This hub carries two tilting vacuum arms, half a turn apart, on a wafer loader's shaft. Sizes in mm from the shaft's axis, z up from the wafer; one arm is given.

- Shaft: 6.35×11.5 spigot, M4 end hole, shoulder at z 13, flat facing 283°. Ports of 1.6 at radius 6, at 330° and 150°.
- Pin: along x at y 10, z 5, fed with vacuum at its inner end. Bushes: 5 across, x 4.7 to 9; 6.2 across, x 15.25 to 17.5, with a 9 mm flange from there to x 19.
- Weight on the pin: x 9.4 to 15.2, y −17 to 14.5, z 0.5 to 8. Its 2 mm stop point, at y −14, z 5, reaches x 7.9 and must stop at ±4.1°.
- Springs: 2.6 across at x 6.2, y −7, topped at z 8.9, with an M4 adjuster below. Between them they hold a paddle of the weight, 2.8 across, z 5.35 to 6.15 when level, on a neck 1.2 wide.
- Sensor marks near radius 19, telling the ends apart.
- Knock: 200 N on the outer bush, 180 N on the inner.
- Conductive; 150 a year.

At 150 a year this is cut from bar: 7075-T6, turned to a 45 mm flange 9 mm thick with a 17 mm boss, then milled. Two notches leave an S in plan. Each weight's tail swings in a notch, and its head sits in a pocket under a 1 mm roof, so both bushes are held in solid metal on either side of it.

The two bush seats lie on one line and are bored together. The inner seat ends on a shoulder, with a room behind it for the air. One straight drilling from the rim joins that room to the port, passing the shaft bore with about 0.7 mm of wall; a screw plugs its mouth.

The stop is a 5.4 mm hole: (5.4 − 2) / 2 = 1.7 mm, which at 24 mm from the pin is 4.1°. O-ring seats 0.55 deep surround the ports. Two M3 threads meet the shaft's flat. The mark recesses stand at 62° and 268°, unevenly spaced so the ends differ.

The model, in CadQuery:

```python
"""Hub."""

from math import cos, radians, sin
import cadquery as cq

PIVOT_Y = 10
PIVOT_Z = 5
SHEET = 0.5  # thickness of the index dots, which are the sensor marks
HUB_D, HUB_BOTTOM, HUB_TOP = 45, 0.5, 9.5
BOSS_D, BOSS_TOP, BOSS_FILLET = 17, 13, 0.4
SHAFT_D = 6.35  # H7, for a 1/4 inch shaft with a flat, a shoulder and an M4 hole in its end
SIDE_X, LOBE_Y, LOBE_R, CHEEK_X = 9, 6, 1, 17.5  # the notch's two walls and their corner, and the lobe's flat
EDGE = 0.3  # edge breaks and lead-ins
PORT_R, PORT_ANGLE, PORT_SEAT_D = 6, -30, 2.95
PORT_D, PORT_SEAT_DEPTH, PORT_FLOOR = 1.6, 0.55, 5.5
DRAW_SEAT_D, DRAW_SEAT_DEPTH = 9, 0.5
GALLERY_Z, GALLERY_ANGLE, GALLERY_L, PLUG_DEPTH = 7, -77.5, 26, 4.2  # from the rim past the pin's end to the port
SHAFT_SCREW_ANGLE, SHAFT_SCREW_Z, SHAFT_SCREW_CLEAR = 283, (2.9, 7.1), 3.2
SHAFT_THREAD_R = 10  # the threads begin this far from the axis
DOT_D, DOT_R, DOT_ANGLES = 5, 19.2, (62, 268)  # unevenly spaced, so that the two ends can be told apart
POCKET_X, POCKET_Y, POCKET_ROOF, POCKET_R = 15.5, 15.3, 8.5, 2.2  # for the counterweight's eye, which stays clear of it
CHEEK_SEAT_D, INNER_SEAT_D, INNER_SEAT_X = 6.2, 5, 4.7  # H7
REAM_STOCK, REAM_SHORT = 0.2, 0.5  # the inner seat stays as drilled for so far before its shoulder
ROOM_D, ROOM_X = 3.6, 2  # behind the pin's end
STOP_ARM, STOP_HOLE_D, STOP_HOLE_DEPTH = 24, 5.4, 1.6  # the screw is run in to the hole's floor and backed off one turn
SPRING_X, SPRING_ARM, SPRING_ROOF = 6.2, 17, 8.9
SPRING_SLOT, SLOT_ROOF = 2, 7.8  # for the paddle's neck
TRIM_DEPTH = 3.3  # of the trim screw's thread in the hub
M25 = (2.5, 0.45, 3, 1.3, 1.2)
M3 = (3, 0.5, 6, 1.5, 2)
TRIM = (4, 0.7, 2.5, 2, 1.5)  # the lower centring spring stands on its flat point
TRIM_D, TRIM_PITCH = TRIM[:2]
SPRING_Y, SPRING_BORE = PIVOT_Y - SPRING_ARM, TRIM_D - TRIM_PITCH
STOP_Y = PIVOT_Y - STOP_ARM
GALLERY_MOUTH = cq.Vector(0, HUB_D / 2, GALLERY_Z)
GALLERY_WAY = cq.Vector(cos(radians(GALLERY_ANGLE)), sin(radians(GALLERY_ANGLE)), 0)
SHAFT_SCREW_WAY = cq.Vector(cos(radians(SHAFT_SCREW_ANGLE)), sin(radians(SHAFT_SCREW_ANGLE)), 0)
HALF_TURN = (0, 180)


def polar(r, angle):
    return (r * cos(radians(angle)), r * sin(radians(angle)))


r = HUB_D / 2
# turned blank: flange, boss, shaft bore and the seat for the draw screw's head
bore, seat = SHAFT_D / 2, HUB_BOTTOM + DRAW_SEAT_DEPTH
hub = (
    cq.Workplane("XZ")
    .moveTo(bore, seat)
    .lineTo(DRAW_SEAT_D / 2, seat)
    .lineTo(DRAW_SEAT_D / 2, HUB_BOTTOM)
    .lineTo(r - EDGE, HUB_BOTTOM)
    .lineTo(r, HUB_BOTTOM + EDGE)
    .lineTo(r, HUB_TOP - EDGE)
    .lineTo(r - EDGE, HUB_TOP)
    .lineTo(BOSS_D / 2 + BOSS_FILLET, HUB_TOP)
    .tangentArcPoint((BOSS_D / 2, HUB_TOP + BOSS_FILLET), relative=False)
    .lineTo(BOSS_D / 2, BOSS_TOP - EDGE)
    .lineTo(BOSS_D / 2 - EDGE, BOSS_TOP)
    .lineTo(bore + EDGE, BOSS_TOP)
    .lineTo(bore, BOSS_TOP - EDGE)
    .close()
    .revolve(360, (0, 0, 0), (0, 1, 0))
)

# two notches and two flats leave the S
notch = (
    cq.Workplane("XY")
    .moveTo(SIDE_X, -r)
    .lineTo(r + 1, -r)
    .lineTo(r + 1, r)
    .lineTo(CHEEK_X, r)
    .lineTo(CHEEK_X, LOBE_Y)
    .lineTo(SIDE_X + LOBE_R, LOBE_Y)
    .tangentArcPoint((SIDE_X, LOBE_Y - LOBE_R), relative=False)
    .close()
    .extrude(BOSS_TOP)
)

# pockets for the counterweights' eyes
pocket = (
    cq.Workplane("XY", origin=(SIDE_X, 0, 0))
    .box(POCKET_X - SIDE_X, POCKET_Y, POCKET_ROOF, centered=False)
    .edges("|Z and >Y")
    .fillet(POCKET_R)
)

# bush seats, each with its lead-in, and the room behind the pin, all in line
cheek_r, inner_r = CHEEK_SEAT_D / 2, INNER_SEAT_D / 2
drilled_r = (INNER_SEAT_D - REAM_STOCK) / 2
pin_bore = (
    cq.Workplane("XY", origin=(0, PIVOT_Y, PIVOT_Z))
    .polyline([
        (ROOM_X, 0),
        (ROOM_X, ROOM_D / 2),
        (INNER_SEAT_X, ROOM_D / 2),
        (INNER_SEAT_X, drilled_r),
        (INNER_SEAT_X + REAM_SHORT, drilled_r),
        (INNER_SEAT_X + REAM_SHORT, inner_r),
        (SIDE_X - EDGE, inner_r),
        (SIDE_X, inner_r + EDGE),
        (POCKET_X, inner_r + EDGE),
        (POCKET_X, cheek_r),
        (CHEEK_X - EDGE, cheek_r),
        (CHEEK_X, cheek_r + EDGE),
        (CHEEK_X, 0),
    ])
    .close()
    .revolve(360, (0, 0, 0), (1, 0, 0))
)

# bore for the centring springs, its thread, and the slot for the paddle's neck
spring_bore = (
    cq.Workplane("XY")
    .moveTo(SPRING_X, SPRING_Y)
    .circle(SPRING_BORE / 2)
    .extrude(SPRING_ROOF)
    .moveTo(SPRING_X, SPRING_Y)
    .circle(TRIM_D / 2)
    .extrude(HUB_BOTTOM + TRIM_DEPTH)
    .moveTo((SPRING_X + SIDE_X) / 2, SPRING_Y)
    .rect(SIDE_X - SPRING_X, SPRING_SLOT)
    .extrude(SLOT_ROOF)
)

# hole for the stop screw's point, behind the counterweight's tail
stop_hole = (
    cq.Workplane("YZ", origin=(SIDE_X, STOP_Y, PIVOT_Z))
    .circle(STOP_HOLE_D / 2)
    .extrude(-STOP_HOLE_DEPTH)
)

# vacuum port with its O-ring's seat, and the gallery that joins it to the room
port = (
    cq.Workplane("XY", origin=(*polar(PORT_R, PORT_ANGLE), BOSS_TOP))
    .circle(PORT_D / 2)
    .extrude(PORT_FLOOR - BOSS_TOP)
    .moveTo(0, 0)
    .circle(PORT_SEAT_D / 2)
    .extrude(-PORT_SEAT_DEPTH)
)
gallery = (
    cq.Workplane(cq.Plane(GALLERY_MOUTH - GALLERY_WAY, (0, 0, 1), GALLERY_WAY))
    .circle((M25[0] - M25[1]) / 2)
    .extrude(1 + GALLERY_L)
    .moveTo(0, 0)
    .circle(M25[0] / 2)
    .extrude(1 + PLUG_DEPTH)
)

for tool in (notch, pocket, pin_bore, spring_bore, stop_hole, port, gallery):
    for turn in HALF_TURN:
        hub = hub.cut(tool.rotate((0, 0, 0), (0, 0, 1), turn))

# two M3 threads to the shaft's flat, opened out to the rim
screw_plane = cq.Plane(SHAFT_SCREW_WAY * r, (0, 0, 1), SHAFT_SCREW_WAY)
screw_points = [(z, 0) for z in SHAFT_SCREW_Z]
hub = hub.cut(cq.Workplane(screw_plane).pushPoints(screw_points).circle(M3[0] / 2).extrude(-r))
hub = hub.cut(
    cq.Workplane(screw_plane)
    .pushPoints(screw_points)
    .circle(SHAFT_SCREW_CLEAR / 2)
    .extrude(SHAFT_THREAD_R - r)
)

# recesses for the index dots
hub = hub.cut(
    cq.Workplane("XY", origin=(0, 0, HUB_TOP))
    .pushPoints([polar(DOT_R, angle) for angle in DOT_ANGLES])
    .circle(DOT_D / 2)
    .extrude(-SHEET)
)

result = hub
```
